Seal the joint between an electrical plug base and the flat on a solenoid's housing, to IP54. The gap is 2.5 mm, held by four round spacers of 5 mm diameter, and two identical gaskets lie in it one on the other. That makes 1,200 a year.

From the plug's centre: the base is 30 × 30 mm with 4 mm corner radii and a hollow 24 mm across. The spacers stand on a 22 mm square, with the screws inside them. The flat is 32 mm long and 31.2 mm wide. Leads, an earth tag and a connector fill the middle, which must stay open. The housing runs at up to 112 °C.

The seal sits on a hot housing and is squeezed for years, so it is silicone, die cut from sheet. Each gasket is 1.5 mm thick. Two make 3 mm, and the spacers stop them at 2.5 mm, a squeeze of 17 % that does not depend on how hard the screws are turned.

The outline is 31 mm square with 4 mm corners. It shows 0.5 mm round the base and still lies on the flat. The 23 mm bore keeps the middle open for the leads. Four 5 mm holes fit round the spacers, with 2 mm of material outside them and about 1.5 mm towards the bore.

The model, in FreeCAD:

```python
"""Plug gasket."""

import FreeCAD as App
import Part
from FreeCAD import Vector

PLUG_R = 4
SCREW_GRID = 22
GASKET_W = 31
GASKET_T = 1.5
GASKET_BORE = 23
SPACER_D = 5  # four spacers take the screws' force

# drawn free, so its squeeze reaches into the housing or the plug
gasket = Part.makeBox(GASKET_W, GASKET_W, GASKET_T, Vector(-GASKET_W / 2, -GASKET_W / 2, 0))
corners = [e for e in gasket.Edges if e.BoundBox.ZLength > GASKET_T / 2]
gasket = gasket.makeFillet(PLUG_R, corners)

holes = [Part.makeCylinder(GASKET_BORE / 2, GASKET_T)]
for x in (-SCREW_GRID / 2, SCREW_GRID / 2):
    for y in (-SCREW_GRID / 2, SCREW_GRID / 2):
        holes.append(Part.makeCylinder(SPACER_D / 2, GASKET_T, Vector(x, y, 0)))
gasket = gasket.cut(holes)

result = gasket
Part.show(result)
```
